Needed: the shaft between gear wheel and propeller in a toy quadcopter, 240,000 a year. It turns at up to 5,800 rpm and carries 4.5 mN m and 0.45 N of lift.

Heights are from the shaft's propeller end:

- 0 to 5.5 mm: a plastic adapter for the propeller, bore 1.35 mm, pressed on last.
- 9.8 to 22.8 mm: a greased brass bearing, bore 1.55 mm, which wants 0.05 mm of play.
- 22.9 to 31 mm: the acetal gear wheel, bore 1.45 mm. It is pressed on first, so the shaft goes through the bearing propeller end first.

Neither plastic part may slip or creep off. The craft is flown in damp gardens and stored for months.

Both plastic parts must hold on a smooth 1.5 mm wire for years, and plastic relaxes, so I don't trust a plain press fit. Both ends are knurled, which raises them by 0.06 mm and lets the plastic key in.

That creates a problem at the propeller end, which has to pass the bearing. Knurled at full size it would measure 1.56 mm and jam in the 1.55 mm bore. I reduce that end to 1.4 mm over 6.2 mm. Knurled, it measures 1.46 and passes with 0.09 to spare. The step ends well short of the bearing, which runs on the full 1.5 mm.

The shaft is 31 mm long, cut from ground stainless 304 wire, which stands the damp. A blow in a die forms the reduced end and the 0.2 mm chamfers faster than turning would. Stress is no concern: 4.5 mN m twists the thin end with about 8 MPa.

CAD program (CadQuery, mm):

```python
"""Rotor shaft."""

import cadquery as cq

SHAFT_D = 1.5
SHAFT_L = 31
SHAFT_CHAMFER = 0.2
SHAFT_END_D, SHAFT_END_L = 1.4, 6.2  # the adapter's end: its knurl passes the sleeve with 0.09 to spare


def shaft_profile():
    r, end, c = SHAFT_D / 2, SHAFT_END_D / 2, SHAFT_CHAMFER
    return [(0, 0), (end - c, 0), (end, c), (end, SHAFT_END_L), (r, SHAFT_END_L + c), (r, SHAFT_L - c), (r - c, SHAFT_L), (0, SHAFT_L)]


def make_rotor_shaft():
    # both ends are knurled, which raises their diameter by 0.06
    return cq.Workplane("XZ").polyline(shaft_profile()).close().revolve(360, (0, 0), (0, 1))


result = make_rotor_shaft()
```
